- Purpose: joins a gimbal's pitch motor to its arm and guards the turning bell.
- Datum: the pitch axis; x rearward, z up, in the plane of the plate.
- The motor hangs from a disc whose near face is 10 away. Three M3 standoffs come from it, on a radius of 19 at 60°, 180° and 300° from +x.
- The motor's bell, Ø27.5, turns through the plane of this plate.
- Arm: two plates 2 thick, above and below, inner faces at z = ±15. Each has a slot 2.1 wide, from x = 28.95 to 41.05.
- The arm plates are drawn together by 30 mm standoffs while the joint is made.
- Load: about 0.3 N m of twist in a 5 g landing.
- Must be light. Dry air, -10 to 40 °C.
- Quantity: 2,000 a year.

One plate can do both jobs: a ring round the bell and a tail that reaches into the arm. It is routed from 2 mm phenolic laminate, which is light and needs no tooling for 2,000 a year.

The Ø30 opening leaves 1.25 mm round the bell. The ring is Ø40 outside, and three Ø7 ears give the standoff screws material beyond it. Two of the ears stand where the tail begins, so most of the load goes straight into the tail and not round the thin ring.

The tail is 30.08 mm high, 0.08 more than the arm's standoffs. Its shoulders therefore seat hard when the arm is screwed together. A 12 mm tab on each side reaches 2 mm into the arm plates and is bonded; 30 mm apart, the two turn the twist into about 10 N each. Ø0.9 reliefs at the tab roots let the shoulders sit flat.

The part in CadQuery (millimetres):

```python
"""Pitch cage plate, drawn flat from the pitch axis: x runs rearward and y up, where the text above has z; here z runs toward the motor's disc."""

import math
import cadquery as cq

PLATE = 2
NIP = 0.08  # a cross plate is this much wider than the standoffs beside it, so that they seat its shoulders while the epoxy sets
TAB_CORNER = 0.4
RELIEF, RELIEF_INSET = 0.9, 0.25  # drilled into square inside corners, so that tabs seat
ROUTED_CORNER = 0.8
M3_CLEAR = 3.2
DISC_D = 40
EAR_D = 7
BELL_CLEARANCE = 30
PITCH_CAGE_RADIUS, PITCH_EARS = 19, (60, 180, 300)
ARM_GAP = 30
CAGE_BACK, CAGE_TAB_AT, CAGE_TAB = 44, 35, 12


def polar(radius, angle):
    return radius * math.cos(math.radians(angle)), radius * math.sin(math.radians(angle))


def cage_ring():
    """A motor disc with eared holes for the cage standoffs."""
    ears = [polar(PITCH_CAGE_RADIUS, a) for a in PITCH_EARS]
    fillet = 2
    to_disc, to_ear = DISC_D / 2 + fillet, EAR_D / 2 + fillet  # from a fillet's centre
    swing = math.degrees(
        math.acos((to_disc**2 + PITCH_CAGE_RADIUS**2 - to_ear**2) / (2 * to_disc * PITCH_CAGE_RADIUS))
    )

    def ear_end(ear, angle):
        """Where an ear meets the fillet centred at this angle."""
        x, y = polar(to_disc, angle)
        part = EAR_D / 2 / to_ear
        return ear[0] + (x - ear[0]) * part, ear[1] + (y - ear[1]) * part

    outline = cq.Workplane("XY").moveTo(*polar(DISC_D / 2, PITCH_EARS[-1] + swing))
    for ear, a in zip(ears, PITCH_EARS):
        outline = (
            outline.threePointArc(polar(DISC_D / 2, a - 60), polar(DISC_D / 2, a - swing))
            .tangentArcPoint(ear_end(ear, a - swing), relative=False)
            .threePointArc(polar(PITCH_CAGE_RADIUS + EAR_D / 2, a), ear_end(ear, a + swing))
            .tangentArcPoint(polar(DISC_D / 2, a + swing), relative=False)
        )
    return outline.close().pushPoints(ears).circle(M3_CLEAR / 2).extrude(PLATE)


ring = cage_ring()
tail_from = polar(PITCH_CAGE_RADIUS, PITCH_EARS[0])[0] + M3_CLEAR
tail_width = ARM_GAP + NIP

tail = (
    cq.Workplane("XY")
    .box(CAGE_BACK - tail_from, tail_width, PLATE, centered=(False, True, False))
    .translate((tail_from, 0, 0))
)
tabs = (
    cq.Workplane("XY")
    .box(CAGE_TAB, ARM_GAP + 2 * PLATE, PLATE, centered=(True, True, False))
    .edges("|Z")
    .fillet(TAB_CORNER)
    .translate((CAGE_TAB_AT, 0, 0))
)
reliefs = [
    (CAGE_TAB_AT + i * (CAGE_TAB / 2 + RELIEF_INSET), j * (tail_width / 2 + RELIEF_INSET))
    for i in (-1, 1)
    for j in (-1, 1)
]

cage = (
    ring.union(tail)
    .edges("|Z")
    .filter(
        lambda e: abs(abs(e.Center().y) - tail_width / 2) < 1e-4
        and tail_from + 1e-4 < e.Center().x < DISC_D / 2
    )
    .fillet(ROUTED_CORNER)
    .union(tabs)
    .cut(cq.Workplane("XY").circle(BELL_CLEARANCE / 2).extrude(PLATE))
    .cut(cq.Workplane("XY").pushPoints(reliefs).circle(RELIEF / 2).extrude(PLATE))
)

result = cage
```
